Needed: one half of a joint that holds a cross bar to the front leg of a drone. The bar carries two small radars, under 0.5 kg in all, whose aim must not drift through landings at 1 m/s.

Datum: the crossing of the two tubes' axes.
- Leg: 22 mm outside, running through.
- Bar: 16 mm outside. It leaves toward the other leg, rising 9.1° from square to the leg, and its end stands 16 mm from the leg's axis.
- The other half closes from the opposite side. It has pilot holes for two 3.5 mm thread-cutting screws, 21 mm out along the bar's axis and 15.5 mm to each side of it. The screws are driven from this half.
- Neither tube may be drilled.
- Rain, sun and spray mist.
- Production: 16,800 a year.

Since the tubes stay undrilled, friction has to hold them, so this half is a shell that clamps both at once. Glass-filled nylon, PA6-GF30, is stiff enough for the light radars and moulds the odd angle at no extra cost.

The shell wraps 36 mm of the leg and reaches 40 mm along the bar, which leaves 24 mm of bar in its grip. Both half-sleeves have walls of 2.75 mm. The parting face is set back 0.4 mm from the tubes' middle plane, so the screws squeeze the tubes before the two halves can meet.

A 4 mm web fills the corners between the sleeves and carries both screws, one above the bar and one below, so the clamp pulls evenly across the bar. Their holes are 3.8 mm, clear of the thread, because only the other half should be cut by it. Everything draws in one direction, with no slides.

The two tubes don't share the pull evenly. Both screws stand 21 mm from the leg's axis, and the middle of the bar's grip stands 28 mm from it, so the leg gets only about (28 - 21) / 28, a quarter. For so light a load that is enough. Even a stop from 1 m/s within 2.5 mm, at 200 m/s², puts just 50 N on each of the bar's two joints. With friction of 0.2 on both sides of the leg, that needs a squeeze of 125 N there, and so 250 N from each screw, which a 3.5 mm screw in this nylon gives easily.

The model, in build123d:

```python
"""Leg tee A. One of the two shells that clamp the cross bar to a leg; the screws cut their thread in the second."""

import math
from build123d import *

FRONT = -1
REAR = 1
RIGHT = 1
ARM_Z = {FRONT: 328, REAR: 378}
CORNER_H = 56
LEG_D = 22
LEG_RAKE, LEG_SPLAY, HOOP_YAW, TRACK = 19, 10, 1, 316
LEG_X = {FRONT: -199, REAR: 224}
FOOT_D = 32
BAR_D = 16
TEE_D, TEE_H, TEE_REACH, TEE_GAP, TEE_LUG, TEE_BOSS = 27.5, 36, 40, 0.4, 4.4, 9.5
UP = Vector(0, 0, 1)
DOWN = Vector(0, 0, -1)
SIDE = Vector(0, 1, 0)
CUT = Mode.SUBTRACT


def tan(degrees):
    return math.tan(math.radians(degrees))


def sin(degrees):
    return math.sin(math.radians(degrees))


def cos(degrees):
    return math.cos(math.radians(degrees))


def inset(points, by):
    """The outline with every side moved inward."""
    area = sum(a[0] * b[1] - a[1] * b[0] for a, b in zip(points, points[1:] + points[:1]))
    moved = []
    for a, b, c in zip(points[-1:] + points, points, points[1:] + points[:1]):
        u, v = (UP.cross(Vector(q) - Vector(p)).normalized() * math.copysign(1, area) for p, q in ((a, b), (b, c)))
        corner = Vector(b) + (u + v) * (by / (1 + u.dot(v)))
        moved.append((corner.X, corner.Y))
    return moved


def ring(points, z, r=0):
    wire = Wire.make_polygon([(x, y, z) for x, y in points])
    return wire.fillet_2d(r, wire.vertices()) if r else wire


def prism(points, z0, z1, draft=0, r=0, plane=Plane.XY):
    """The outline at z0, carried to z1; it narrows by the draft."""
    if not draft:
        return plane * Solid.extrude(Face(ring(points, z0, r)), UP * (z1 - z0))
    return plane * Solid.make_loft([ring(points, z0, r), ring(inset(points, abs(z1 - z0) * tan(draft)), z1, r)], ruled=True)


def slab(points, z0, z1, draft=0, r=0, plane=Plane.XY, mode=Mode.ADD):
    add(prism(points, z0, z1, draft, r, plane), mode=mode)


def rod(at, way, d, length, draft=0):
    """A cylinder that starts at `at` with diameter d; it narrows by the draft."""
    plane = Plane(at, z_dir=way)
    return Solid.make_cone(d / 2, d / 2 - length * tan(draft), length, plane) if draft else Solid.make_cylinder(d / 2, length, plane)


def peg(at, way, d, length, draft=0, mode=Mode.ADD):
    add(rod(at, way, d, length, draft), mode=mode)


def spot(place, *point):
    return (place * Pos(*point)).position


def way_of(place, *way):
    return spot(place, *way) - place.position


def hoop_plane(side):
    return Plane(Location((0, side * TRACK / 2, FOOT_D / 2), (0, 0, side * HOOP_YAW)) * Rot(X=90 + side * LEG_SPLAY))


def leg_top(end):
    """Where a leg's axis meets its corner, in the hoop's plane."""
    return Vector(LEG_X[end], (ARM_Z[end] - CORNER_H / 2 - FOOT_D / 2) / cos(LEG_SPLAY))


def leg_way(end):
    return Vector(-end * sin(LEG_RAKE), cos(LEG_RAKE))


def leg_place(end, side):
    """At the top of a leg: z up along it, y square to the hoop."""
    return hoop_plane(side).location * Plane(leg_top(end), x_dir=leg_way(end).cross(UP) * end, z_dir=leg_way(end)).location


TEE_RISE = math.degrees(math.asin(-way_of(leg_place(FRONT, RIGHT), 0, 0, 1).Y))
BRANCH = Vector(cos(TEE_RISE), 0, sin(TEE_RISE))
TEE_SCREWS = [BRANCH * 21 + BRANCH.cross(SIDE) * (k * 15.5) for k in (1, -1)]


def tee_bores():
    return [rod(DOWN * TEE_H, UP, LEG_D, 2 * TEE_H), rod((0, 0, 0), BRANCH, BAR_D, TEE_REACH + 5)]


way = 1

high, low = TEE_SCREWS
web = [(8, -16), (low.X + 4, low.Z - 6), (low.X + 8, 0), (high.X + 4, high.Z + 6), (8, 17)]
with BuildPart() as tee:
    peg(DOWN * (TEE_H / 2), UP, TEE_D, TEE_H)
    peg((0, 0, 0), BRANCH, BAR_D + 5.5, TEE_REACH)
    for normal, far in ((UP, TEE_H / 2), (DOWN, TEE_H / 2), (BRANCH, TEE_REACH)):
        split(bisect_by=Plane(normal * far, z_dir=normal + SIDE * (way * tan(1))), keep=Keep.BOTTOM)
    slab(web, 0, -way * TEE_LUG, 1, 3, Plane.XZ)
    if way < 0:
        add([rod(at, -SIDE, 7.6, TEE_BOSS, 1) for at in TEE_SCREWS])
    split(bisect_by=Plane(SIDE * (way * TEE_GAP), z_dir=SIDE * way), keep=Keep.TOP)
    add(tee_bores(), mode=CUT)
    add([rod(at, SIDE * way, 3.8 if way > 0 else 3.05, TEE_BOSS + 1, 0.6 * (way < 0)) for at in TEE_SCREWS], mode=CUT)

result = tee.part
```
